Two of these hang from a centrifuge's lid. When the lid shuts, they dip through the deck, where sliding hooks catch them and draw the lid down. Heights are from the deck's top.

- Each hangs from a 3 mm steel plate, whose top is 23 mm up, through a slot of 4.3 × 26.3 mm that runs front to rear.
- The hook is 4 mm thick and 14 mm high and slides in sideways, on the slot's middle. Its lower edge ends 25 mm below the deck and bears on the striker.
- The deck's slot is 8 × 36 mm with round ends. The lid turns about a pin 534 mm behind the striker's middle and 44 mm up.
- The tip presses a switch plunger, free at 29 mm below the deck, tripping after 1.2 mm, with 6.5 mm of travel. It lies on the middle at the left, and 10 mm further forward at the right.
- One hook can pull with 250 N. A rotor burst adds a load still to be tested.
- 3,000 a year.

The hook needs an opening with a strong lower edge, and the switch needs a flat tip at a known height. One flat profile gives both, cut from 4 mm S355 and tumbled to take off the burrs.

The window is 16 × 20 mm, which leaves 6 mm at each side of the hook and above it. Its sill is 7 mm deep. As a beam across the window it sees 250 × 16 / 4 = 1,000 N mm over 33 mm³, or 31 MPa. It would yield at about 2.9 kN, and that margin is there for the burst.

The tip ends 32 mm below the deck and presses the plunger by 3 mm, well past its trip and short of its end. The body is 26 mm wide, so the tip also covers the plunger that sits 10 mm forward. A wider body would soon touch the deck, as about 1 mm is left when it swings out.

A head 32 mm wide rests on the lid's plate. It sets the height while the striker is welded.

CAD program (CadQuery, mm):

```python
"""Striker."""

import cadquery as cq

THIN = 3
PLATE = 4
LINER_TOP = 19
TAPE_T = 1
LID_PLATE_TOP = LINER_TOP + TAPE_T + THIN
STRIKER_W = 26
STRIKER_TIP = -32
STRIKER_SILL = -25


def mirrored(corners):
    """The right half of a polygon, and then its left half."""
    return corners + [(-u, v) for u, v in reversed(corners)]


half = STRIKER_W / 2
window = (
    cq.Workplane("YZ")
    .center(0, STRIKER_SILL + 10)
    .rect(STRIKER_W - 10, 20)
    .extrude(PLATE / 2, both=True)
    .edges("|X")
    .fillet(2)
)
striker = (
    cq.Workplane("YZ")
    .polyline(mirrored([(half, STRIKER_TIP), (half, LID_PLATE_TOP), (half + 3, LID_PLATE_TOP), (half + 3, LID_PLATE_TOP + 6)]))
    .close()
    .extrude(PLATE / 2, both=True)
    .edges("|X and (<Z or >Z)")
    .fillet(2)
    .cut(window)
)

result = striker
```
